On the oval cam of a strain wave reducer, a thin bearing ring must be held back against a shoulder. This part does that from the front. Heights count from the floor of a round recess in the cam.

- Recess: 42.2 mm diameter, sunk 1.13 mm into the cam's front face. A 26 mm hub rises through its middle to 4.58 mm; nothing may stand higher.
- Bearing ring: front face at 1.28 mm, within 0.04. Its bore is an oval of 46.05 by 44.37 mm, its wall 1.55 mm, its corners rounded 0.3 mm. The balls run just outside it.
- The ring pushes forward with an estimated 230 N and must never come loose.
- Floor: four M2.5 threads on a 35 mm circle, and midway between them four 5 mm grease passages on a 32.5 mm circle, which stay open.
- Turns at up to 5,600 r/min in grease, after months in store.
- Yearly need: 3,000.

The clamping force has to land on the bearing ring, not on the recess floor. So the plate is stepped: 2 mm thick inside the recess, with a 0.8 mm lip outside it. The step is 1.2 mm against a ring 1.28 mm high, which leaves 0.08 mm under the plate. The screws dish it across that gap, and a ring 0.04 mm low is still clamped. At 0.3 N m each screw pulls about 0.3/(0.2 × 0.0025) = 600 N, well above the thrust.

The lip is 47 mm across. That reaches past the ring's bore and corner even on the long axis, yet stays inside the ring's 47.5 mm outside on the short axis, clear of the balls.

A 26.2 mm bore centres the plate on the hub. The screws are countersunk and have thread lock, since tension alone won't keep such short screws from working loose. Four 5 mm holes continue the grease passages. Stamping would still leave the step to be machined, so I turn it from free-cutting bar, then drill, tumble and zinc plate it against rust in store.

CAD program (CadQuery, mm):

```python
"""Cover plate. Its front face is z = 0 and +Z points toward the recess floor, opposite to the brief's heights."""

import cadquery as cq

EDGE = 0.3  # broken edges and hole mouths
COVER_D = 47
COVER_THICK = 2
COVER_LIP = 0.8  # it clamps the bearing's inner ring against the cam's shoulder
COVER_EDGE = 0.2
COVER_SPIGOT_D = 41.8
COVER_BORE = 26.2
SCREWS = 4
SCREW_CIRCLE = 35
SCREW_HOLE_D = 2.9  # ISO 273
SINK_D = 5.6
GREASE_CIRCLE = 32.5
GREASE_D = 5

bore, spigot, outside = COVER_BORE / 2, COVER_SPIGOT_D / 2, COVER_D / 2
cover = (
    cq.Workplane("XZ")
    .moveTo(bore + COVER_EDGE, 0)
    .lineTo(outside - COVER_EDGE, 0)
    .lineTo(outside, COVER_EDGE)
    .lineTo(outside, COVER_LIP)
    .lineTo(spigot + COVER_EDGE, COVER_LIP)
    .tangentArcPoint((-COVER_EDGE, COVER_EDGE))
    .lineTo(spigot, COVER_THICK - EDGE)
    .lineTo(spigot - EDGE, COVER_THICK)
    .lineTo(bore + EDGE, COVER_THICK)
    .lineTo(bore, COVER_THICK - EDGE)
    .lineTo(bore, COVER_EDGE)
    .close()
    .revolve(360, (0, 0, 0), (0, 1, 0))
)
cover = (
    cover.faces("<Z")
    .workplane(origin=(0, 0, 0))
    .polarArray(SCREW_CIRCLE / 2, 0, 360, SCREWS)
    .cskHole(SCREW_HOLE_D, SINK_D, 90)
)
cover = (
    cover.faces("<Z")
    .workplane(origin=(0, 0, 0))
    .polarArray(GREASE_CIRCLE / 2, 180 / SCREWS, 360, SCREWS)
    .cskHole(GREASE_D, GREASE_D + 2 * EDGE, 90)
)

result = cover
```
